The cam follower of a circuit breaker is held together by one 10 mm pin, which also lifts a safety strut while the breaker is open. Along the pin, from the first link's outer face, come a 4 mm link, a 10 mm wide roller from 4.2 mm, a second link from 14.4 mm, a guide arm from 19.2 to 25.2 mm and, from 35.2 to 39.2 mm, the strut, whose underside must rest 3 mm above the pin's axis. A finger on the cam shaft sweeps past 7.8 mm outside the first link. The cam loads the roller with an estimated 5,000 N, to be tested, at each of 10,000 closings, and the strut adds only its weight; 1,000 pins are needed a year.

Two jobs share this pin, so it has two diameters. The 9.95 mm part carries the roller between the links. Their centres are 14.4 mm apart, and 2,500 N × (7.2 − 2.5 mm) gives 12 N m, or about 120 MPa. The roller turns on it under 5,000 N / (10 × 10 mm) = 50 MPa, so the C45 is hardened and ground after turning, then zinc-plated.

A 14 mm head holds the first link. It is 2 mm thick and leaves 5.8 mm to the passing finger. The grip is 25.4 mm long, 0.2 mm more than the stack, and an E-clip in an 8 mm groove closes it beyond the guide arm. The clip slides on from the side, so the tail doesn't hinder it.

The tail is 6 mm in diameter, which puts the strut's underside 3 mm above the axis. Its 10.5 mm take it to 38.4 mm, under most of the strut's thickness; it carries hardly any load.

CAD program (CadQuery, mm):

```python
"""Roller pin."""

import cadquery as cq

LINK_T = 4
PIN_D = 10
PLAY = 0.2
RUN = 0.05
CAM_X = -106
CAM_T = 10
GUIDE_X = -91
ARM_T = 6
SMALL_PIN_D = 6


def stepped(*steps, start=0, edge=0.3):
    """Turns steps of (diameter, length) up z, with a chamfer at both ends."""
    corners, z = [], start
    for d, length in steps:
        corners += [(d / 2, z), (d / 2, z + length)]
        z += length
    first, last = corners[0][0], corners[-1][0]
    profile = [
        (0, start),
        (first - edge, start),
        (first, start + edge),
        *corners[1:-1],
        (last, z - edge),
        (last - edge, z),
        (0, z),
    ]
    return cq.Workplane("XZ").polyline(profile).close().revolve(360, (0, 0, 0), (0, 1, 0))


CLIPS = {6: (5, 11, 0.7), 8: (6, 12, 0.7), 10: (8, 16, 1), 12: (9, 18.5, 1.1)}  # DIN 6799 by shaft: groove, outside, thickness


def clip_seat(shaft):
    """The step that takes an E-clip."""
    return CLIPS[shaft][0], CLIPS[shaft][2] + 0.05


def pin(d, grip, *tail, play=RUN):
    """A headed pin with a groove for an E-clip; the grip runs up from z = 0. tail: further steps beyond the clip."""
    return stepped((d + 4, 2), (d - play, grip), clip_seat(d), (d - play, 1.5), *tail, start=-2)


CAM_LINKS = (CAM_X - PLAY - LINK_T, CAM_X + CAM_T + PLAY)
ROLLER_GRIP = GUIDE_X + ARM_T + PLAY - CAM_LINKS[0]

result = pin(PIN_D, ROLLER_GRIP, (SMALL_PIN_D, 10.5))
```
